Inside a spray drone's hull, this part lies on a flat plastic floor 100 mm wide and ties the equipment and a 3 kg payload hung below to two side frames, at up to 2 g; 100 are made a year. From the hull's middle, x forward, the frames take M3 screws at x = ±18 and ±112, y = ±45 mm; M3 payload nuts sit at x = -29, 64 and 114, y = ±31; circuit board standoffs at x = -118 and -48, y = ±35; radio standoffs at x = 133, y = ±19; and controller studs at x = 28 and 72, y = ±14. A cooling duct of 82 x 55 mm passes through at x = -76.5 and rests a 3 mm flange on the part, a connector with a 19 mm hexagon nut passes at x = 93, and the aircraft's earth stud stands at (-130, 33).

Nearly everything here is a position in one plane, so the part is a flat sheet, laser-cut with all its holes in one pass. It is 1.5 mm 6061, 270 x 98 mm without its tab. The load is modest: 3 kg at 2 g is 59 N, or 10 N on average at each of six payload nuts, and a few times that at the ends, as hose and head pull off centre.

Metal also lets the nuts, standoffs and studs be pressed in, so nobody has to hold a nut inside the hull. Their holes are 4.2 mm, or 3 mm for the studs. The frame screws get 3.4 mm clearance.

The duct's opening has 0.3 mm of play a side, which leaves its flange well supported. The connector's hole is 24 mm, because a 19 mm hexagon measures 22 mm over its corners. A rounded tab at the rear carries the earth stud, so the sheet is not longer over its whole width. Two windows, at x = 0 and x = 50, take out weight.

CAD program (CadQuery, mm):

```python
"""Deck."""

import cadquery as cq

HULL_X = 22
CORNERS = [(1, -1), (-1, -1), (-1, 1), (1, 1)]  # front right, rear right, rear left, front left
SIDES = [-1, 1]
M3_CLEAR = 3.4
CLINCH_D = 4.2
SHEET_T = 1.5
DECK_XS = (-124, 146)
DECK_HALF = 49
POST_Y = 45
POST_XS = (18, 112)
POSTS = [(sx * x, sy * POST_Y) for x in POST_XS for sx, sy in CORNERS]
EARTH_AT = (-130, 33)
COOLER_X = -76.5
DUCT = (82, 55)
DUCT_R = 4
BOARD_X = -83
BOARD_SCREWS = [(sx * 35, sy * 35) for sx, sy in CORNERS]
PILOT_X = 50
DAMPERS = [(PILOT_X + sx * 22, sy * 14) for sx, sy in CORNERS]
RADIO_X = 133
RADIO_SCREWS = [(RADIO_X, s * 19) for s in SIDES]
PAYLOAD_SOCKET_X = 93
PAYLOAD_THREAD = 16
HANGER_X = -7
RAIL_BLOCK_XS = (86, 136)
HANGER_SCREW_Y = 31
PAYLOAD_SCREWS = [(x, s * HANGER_SCREW_Y) for x in (HANGER_X, *RAIL_BLOCK_XS) for s in SIDES]


def duct_outline(more):
    """Length, width and corner radius of the duct's outside, larger by more a side."""
    return DUCT[0] + 2 * more, DUCT[1] + 2 * more, DUCT_R + more


def rounded_plate(x, length, width, radius):
    """A plate of the sheet's thickness with rounded corners, centred at x."""
    return (
        cq.Workplane("XY")
        .center(x, 0)
        .rect(length, width)
        .extrude(SHEET_T)
        .edges("|Z")
        .fillet(radius)
    )


BOARD_POSTS = [(BOARD_X + x, y) for x, y in BOARD_SCREWS]
CLINCHED = [(x - HULL_X, y) for x, y in PAYLOAD_SCREWS] + BOARD_POSTS + RADIO_SCREWS

earth_tab = (
    cq.Workplane("XY")
    .center(DECK_XS[0], EARTH_AT[1])
    .slot2D(2 * (DECK_XS[0] - EARTH_AT[0]) + 14, 14)
    .extrude(SHEET_T)
)

deck = (
    rounded_plate(sum(DECK_XS) / 2, DECK_XS[1] - DECK_XS[0], 2 * DECK_HALF, 4)
    .union(earth_tab)
    .cut(rounded_plate(COOLER_X, *duct_outline(0.3)))
    .cut(rounded_plate(PILOT_X, 30, 28, 5))
    .cut(rounded_plate(0, 30, 66, 5))
)

for places, d in ((POSTS, M3_CLEAR), (CLINCHED, CLINCH_D), (DAMPERS + [EARTH_AT], 3), ([(PAYLOAD_SOCKET_X, 0)], PAYLOAD_THREAD + 8)):
    deck = deck.faces(">Z").workplane(origin=(0, 0, 0)).pushPoints(places).hole(d)

result = deck
```
